Weather cover for a quadcopter's electronics; customers stick film on it. Datum: frame centre at the cover's lower edge, x/y, y aft, mirrored unless noted.
- Eight M3 bosses, 21.5 high, faces leaning 3° inward, at 151.7/62.4, 40.1/118.4 (aft), 28.1/117.4 (front).
- Two frame plates inside, with concave sides: the lower up to 1.5 high, waists 143 and 116, radii 238 and 403; the upper from 41.5 to 43 high, waists 141 and 114, radii 240 and 405.
- Electronics reach 65 high within 85/43; a fan reaches 53 high at x −130.
- Arm hinges at 147/118 on the 45° lines: 32 wide, 46.5 high; a pin end stands 23.5 to one side. Latches above them reach 53.5 high. Warm air must get out here.
- On top: 70 mm satellite receiver, three M3 on 24 mm radius, 16 mm cable hole. No puddles under it.
- Sun, drizzle, 35 °C. 100 a year; an injection mould is beyond the budget.

One large thin shell, a hundred times a year, without money for an injection mould: that is vacuum forming over a male tool. ASA stands sunlight and forms well; the wall is 1.5 mm. The skirt leans 3°, which releases it from the tool and lets it lie flat on the bosses.

The concave sides follow the frame. Above the skirt a low deck rises to a four-cornered crease 72 mm up, and a dome goes on from there. Inside the crease the skin stays at least 5 mm above the tallest electronics, and no ribs spoil the surface for film.

Each corner has a notch, routed after forming, that reaches 54 mm up. It flares from about 51 mm wide at its top to 60 at the lower edge, so it passes the hinge and its pin, and the warm air leaves there.

The receiver stands on a seat raised 2 mm, so rain runs away from its holes. The skirt's screw holes are 4 mm, which leaves room for the scatter of a formed part. The whole is 96 mm high.

The part in CadQuery (millimetres):

```python
"""Canopy. Vacuum-formed cover; the notches at its corners pass the hinges and let the warm air out.
Z counts from the ground under the standing aircraft: the cover's lower edge lies at z = 380."""

import math
from itertools import accumulate
import cadquery as cq

M3_CLEAR = 3.4
LOW, PLATE, GAP = 380, 1.5, 40
FLOOR = LOW + PLATE
SPACER_X, SPACER_Y = {1: 40, -1: 28}, 62  # back and front differ, so that the canopy, with the compass in its satellite receiver, is screwed on one way only
WAIST_X, WAIST_Y, SIDE_RX, SIDE_RY, CORNER_U, CORNER_R = 146, 119, 235, 400, 7, 18
WALL, DRAFT, SKIRT, SHOULDER, TRIM = 1.5, 3, 46, 12, 8
CREASE_X, CREASE_Y, CREASE_R, CREASE_CORNER, CREASE_ROUND, CREASE_Z = 102, 80, 700, 125, 12, 452
CROWN_R, CROWN_Z, SEAT_R, SEAT_TOP_R, SEAT_H, SKIRT_HOLE = 45, 474, 43, 36, 2, 4
NOTCH_L, NOTCH_W, NOTCH_Z, NOTCH_U, NOTCH_R, NOTCH_FLARE = 32, 26, 434, -14, 6.5, 55
PUCK_BOLTS = 24
PUCK_HOLE = 16
PIVOT_X = 147
PIVOT_Y = 118
PIVOT_H = 5
PIVOT_Z = FLOOR + PIVOT_H
QUARTERS = [(1, 1), (-1, 1), (-1, -1), (1, -1)]


def sin(degrees):
    return math.sin(math.radians(degrees))


def cos(degrees):
    return math.cos(math.radians(degrees))


def tan(degrees):
    return math.tan(math.radians(degrees))


def corner_reach(u):
    """How far along its diagonal a corner lies that is cut square at u from the pivot."""
    return (PIVOT_X + PIVOT_Y) * cos(45) + u


def waisted(waist_x, waist_y, side_rx, side_ry, reach, radius):
    """One quarter of a plan with four concave sides between four cut corners."""
    tip = reach / cos(45)
    return (
        cq.Sketch()
        .polygon([(0, 0), (tip, 0), (0, tip), (0, 0)])
        .push([(waist_x + side_rx, 0)])
        .circle(side_rx, mode="s")
        .reset()
        .push([(0, waist_y + side_ry)])
        .circle(side_ry, mode="s")
        .reset()
        .vertices(">(1,1,0)")
        .fillet(radius)
        .reset()
    )


def body_plan(inset, u, radius):
    return waisted(WAIST_X - inset, WAIST_Y - inset, SIDE_RX + inset, SIDE_RY + inset, corner_reach(u), radius)


def stations(quarter):
    """Matching points round a waisted outline: up one quarter from +X to +Y, then mirrored."""
    def middle(e):
        return e.positionAt(0.5)

    def backward(e):
        return e.positionAt(0).cross(e.positionAt(1)).z < 0

    edges = sorted(
        (e for e in quarter.edges().vals() if min(middle(e).x, middle(e).y) > 1),
        key=lambda e: math.atan2(middle(e).y, middle(e).x),
    )
    shares = [(0, 0.3, 0.56, 0.76, 0.9), (0, 0.5), (0, 0.3, 0.7), (0, 0.5), (0, 0.1, 0.24, 0.44, 0.7, 1)]
    points = [e.positionAt(1 - f if backward(e) else f) for e, some in zip(edges, shares) for f in some]
    half = [(p.x, p.y) for p in points] + [(-p.x, p.y) for p in points[-2:0:-1]]
    return half + [(-x, -y) for x, y in half]


def canopy_body(wall):
    """The solid under the canopy's outside (wall 0) or inside."""
    def rim(inset):
        return stations(body_plan(inset, CORNER_U - inset, CORNER_R - wall))

    def level(points, z):
        outline = cq.Edge.makeSpline([cq.Vector(x, y, z) for x, y in points], periodic=True, parameters=knots)
        return cq.Wire.assembleEdges([outline])

    def blend(a, b, share):
        return [(p[0] + (q[0] - p[0]) * share, p[1] + (q[1] - p[1]) * share) for p, q in zip(a, b)]

    hem = stations(body_plan(0, CORNER_U, CORNER_R))
    knots = [0, *accumulate(math.dist(a, b) for a, b in zip(hem, hem[1:] + hem[:1]))]
    lean, below = SKIRT * tan(DRAFT), TRIM * bool(wall)
    shoulder = [(rim(lean + SHOULDER - (SHOULDER - wall) * cos(a)), LOW + SKIRT + (SHOULDER - wall) * sin(a)) for a in (0, 22, 44, 66)]
    crease, crease_z = stations(waisted(CREASE_X, CREASE_Y, CREASE_R, CREASE_R, CREASE_CORNER, CREASE_ROUND)), CREASE_Z - 1.08 * wall
    edge, edge_z = shoulder[-1]
    deck = [(blend(edge, crease, f), edge_z + (crease_z - edge_z) * (f + 0.15 * f * (1 - f))) for f in (0, 0.33, 0.67, 1)]
    crown = [(CROWN_R * math.cos(a), CROWN_R * math.sin(a)) for a in (math.atan2(y / CREASE_Y, x / CREASE_X) for x, y in crease)]
    dome = [(blend(crease, crown, f), crease_z + (CROWN_Z - wall - crease_z) * (f + 0.35 * f * (1 - f))) for f in (0, 0.33, 0.67, 1)]
    skirt = [level(rim(wall - below * tan(DRAFT)), LOW - below), level(*shoulder[0])]
    body = cq.Workplane(obj=cq.Solid.makeLoft(skirt, True))
    for rows in (shoulder, deck, dome):
        body = body.union(cq.Workplane(obj=cq.Solid.makeLoft([level(*row) for row in rows])))
    # The satellite receiver's seat stands proud, so that rain runs off it
    inward = wall * math.tan(math.atan2(SEAT_H, SEAT_R - SEAT_TOP_R) / 2)
    seat = cq.Solid.makeCone(SEAT_R - inward, SEAT_TOP_R - inward, SEAT_H, pnt=cq.Vector(0, 0, CROWN_Z - wall))
    return body.union(cq.Workplane(obj=seat))


def skirt_spots():
    """Where the eight canopy screws meet the skirt: the point on its outside, and the level way outward."""
    inset, spots = (PLATE + GAP / 2) * tan(DRAFT), []
    for sx, sy in QUARTERS:
        for centre, radius, across in (
            (cq.Vector(sx * (WAIST_X + SIDE_RX), 0, 0), SIDE_RX + inset, cq.Vector(0, sy * SPACER_Y, 0)),
            (cq.Vector(0, sy * (WAIST_Y + SIDE_RY), 0), SIDE_RY + inset, cq.Vector(sx * SPACER_X[sy], 0, 0)),
        ):
            point = centre + across - centre.normalized() * math.sqrt(radius ** 2 - across.Length ** 2)
            spots.append((point + cq.Vector(0, 0, FLOOR + GAP / 2), (centre - point).normalized()))
    return spots


def skirt_normal(way):
    return way * cos(DRAFT) + cq.Vector(0, 0, sin(DRAFT))


CORNERS = [
    cq.Location(cq.Vector(sx * PIVOT_X, sy * PIVOT_Y, PIVOT_Z), cq.Vector(0, 0, 1), 45 + 90 * k)
    for k, (sx, sy) in enumerate(QUARTERS)
]


def corner_notch():
    """A notch from above, about its hinge's pivot. It flares, so that it crosses the skirt squarely and passes the hinge's nut."""
    points = [(NOTCH_U + out, side * (NOTCH_W / 2 + out * tan(NOTCH_FLARE))) for out, side in ((0, 1), (0, -1), (NOTCH_L, -1), (NOTCH_L, 1))]
    return (
        cq.Workplane("XY", origin=(0, 0, NOTCH_Z - PIVOT_Z))
        .polyline(points)
        .close()
        .extrude(LOW - TRIM - NOTCH_Z)
        .edges("|Z")
        .fillet(NOTCH_R)
    )


canopy = canopy_body(0).cut(canopy_body(WALL))

for p, way in skirt_spots():
    canopy = canopy.cut(
        cq.Workplane(cq.Plane(origin=p, normal=skirt_normal(way)))
        .circle(SKIRT_HOLE / 2)
        .extrude(2 * WALL, both=True)
    )

canopy = canopy.cut(
    cq.Workplane("XY", origin=(0, 0, CROWN_Z + SEAT_H))
    .circle(PUCK_HOLE / 2)
    .polarArray(PUCK_BOLTS, 0, 360, 3)
    .circle(M3_CLEAR / 2)
    .extrude(2 * WALL, both=True)
)

notch = corner_notch().val()
for corner in CORNERS:
    canopy = canopy.cut(cq.Workplane(obj=notch.moved(corner)))

result = canopy
```
